A 49 kg load port, taken as 60 kg for strength, rolls on four castors, and this part joins the pair on each side to the port's folded base, whose underside lies 39 mm above the castors' top plates. Measured out from the port's mounting plate and sideways from the line of the castors, the 60 mm square castor plates are centred at 63 and 222 mm with M6 holes on a 48 mm square, the base takes M5 screws at 60, 150 and 250 mm, 56 mm to either side, and a docking block fills the first 30 mm out from the plate, beginning 66 mm to one side. Floor joints may put half the weight, 294 N, on one castor, and the wheels at 222 mm swivel 23 mm off their plates' centres; the port is wiped with alcohol, and 200 pieces are needed a year.

The part has to fill a 39 mm height and offer two levels of screw holes, which a hat section does in one folded sheet. Its web lies on the castors and its two brims meet the base. It is laser-cut and folded from 3 mm stainless steel 304.

The walls stand 84 mm apart over their outsides, so the castor nuts fit on the flat web between them, with 36 mm of height under the base. The brims bring the width to 132 mm. Their M5 screws sit outside the walls and the castor plates, where a key reaches them from below.

With 294 N on one castor and its wheel swivelled sideways, one line of M6 holes takes 147 + 294 × 23 / 48 = 288 N at 16.5 mm from the wall's middle: 288 × 16.5 / (46.8 × 3² / 6) = 68 MPa, which is low for this steel.

The channel is 237 mm long and begins 31 mm from the mounting plate, 1 mm clear of the docking block.

CAD program (CadQuery, mm):

```python
"""Castor channel."""

import cadquery as cq

CLEAR = {3: 3.4, 4: 4.5, 5: 5.5, 6: 6.6, 8: 9}  # clearance holes to ISO 273
STOUT = 3
BEND_R = 4  # inside radius
BASE_Z = 119
LIFT = 10
FIXED_X = -63
SWIVEL_X = -222
CASTOR_H = 70
CASTOR_PITCH = 48
CHANNEL_X, CHANNEL_HALF, CHANNEL_BRIM, CHANNEL_BOLT_Y = (-268, -31), 42, 24, 56
CHANNEL_HOLES = [(x, y) for x in (-60, -150, -250) for y in (-CHANNEL_BOLT_Y, CHANNEL_BOLT_Y)]

CASTOR_HOLES = [
    (x + dx, dy)
    for x in (FIXED_X, SWIVEL_X)
    for dx in (-CASTOR_PITCH / 2, CASTOR_PITCH / 2)
    for dy in (-CASTOR_PITCH / 2, CASTOR_PITCH / 2)
]

brim, top = CHANNEL_HALF + CHANNEL_BRIM, BASE_Z - LIFT - CASTOR_H - STOUT
inner = CHANNEL_HALF - STOUT
hat = [
    (-brim, top),
    (-CHANNEL_HALF, top),
    (-CHANNEL_HALF, 0),
    (CHANNEL_HALF, 0),
    (CHANNEL_HALF, top),
    (brim, top),
    (brim, top + STOUT),
    (inner, top + STOUT),
    (inner, STOUT),
    (-inner, STOUT),
    (-inner, top + STOUT),
    (-brim, top + STOUT),
]
channel = (
    cq.Workplane("YZ", origin=(CHANNEL_X[0], 0, 0))
    .polyline(hat)
    .close()
    .extrude(CHANNEL_X[1] - CHANNEL_X[0])
)

# insides of the bends, then outsides
channel = (
    channel.edges("|X")
    .edges("not (<Z or >Z)")
    .filter(lambda e: abs(e.Center().y) < brim - 1)
    .fillet(BEND_R)
)
channel = (
    channel.edges("|X")
    .edges("<Z or >Z")
    .filter(lambda e: abs(e.Center().y) < brim - 1)
    .fillet(BEND_R + STOUT)
)

castor_holes = cq.Workplane("XY").pushPoints(CASTOR_HOLES).circle(CLEAR[6] / 2).extrude(STOUT)
channel_holes = (
    cq.Workplane("XY", origin=(0, 0, top))
    .pushPoints(CHANNEL_HOLES)
    .circle(CLEAR[5] / 2)
    .extrude(STOUT)
)

result = channel.cut(castor_holes).cut(channel_holes)
```
